- A driverless vehicle needs the middle of its top closed around a service hatch.
- Datum: the vehicle's middle, at the top of its welded frame; x across, y along, in mm.
- The frame below is 15 thick and has a window of 210 x 706. It has M5 threads at x ±156, y ±130 and ±380, and at x ±178, y ±10; the last four also hold clips for the side panels.
- Side panels: 2 mm sheet, inner edges at x ±190, tops 2 above the datum. End covers begin at y ±426.
- The hatch is 244 x 766, 2 thick, with 4 mm corners, and lifts straight out.
- A fitter may put a hand or knee on it.
- Indoor use, 100 a year.

This is a flat ring that fills the gap between panels, covers and hatch, and it must finish level with them. That fixes 2 mm sheet. I choose DC01, laser cut and powder coated.

Outside it measures 376 x 846 mm, which leaves 2 mm to each panel and 3 mm to each cover, so those come off without scraping the paint. The opening is 248 x 770 mm with 6 mm corners, 2 mm clear of the hatch all round.

The side strips are 64 mm wide and lie wholly on the frame, so a knee's load passes straight down and the sheet needs no folds. Twelve 5.5 mm holes take the M5 screws. Hands reach in through the hatch, so the cut edges get a 0.3 mm chamfer on both faces.

The part in OpenSCAD (millimetres):

```openscad
// Deck.

$fn = 96;

PANEL_SEAM = 425;
SEAM = 2;
SIDES = [1, -1];
SKIN_T = 2;
PANEL_INNER = 190;
HATCH_HALF_W = 122;
HATCH_HALF_L = 383;
DECK_SCREWS = [for (sx = SIDES, y = [-380, -130, 130, 380]) [sx * 156, y]];
CLIP_X = 178;
CLIP_SCREWS = 20;
CLEAR_M5 = 5.5;

// Two places, pitch apart along y.
function upright_pair(pitch, x = 0, y = 0) =
    [for (s = SIDES) [x, y + s * pitch / 2]];

CLIP_HOLES = [for (s = SIDES) each upright_pair(CLIP_SCREWS, s * CLIP_X)];

module discs(d, places) {
    for (p = places)
        translate(p) circle(d = d);
}

module rounded_rectangle(w, l, r) {
    offset(r = r)
        square([w - 2 * r, l - 2 * r], center = true);
}

module deck() {
    linear_extrude(height = SKIN_T)
        difference() {
            rounded_rectangle(2 * (PANEL_INNER - SEAM), 2 * (PANEL_SEAM - SEAM), 2);
            rounded_rectangle(2 * (HATCH_HALF_W + SEAM), 2 * (HATCH_HALF_L + SEAM), 6);
            discs(CLEAR_M5, concat(DECK_SCREWS, CLIP_HOLES));
        }
}

deck();
```
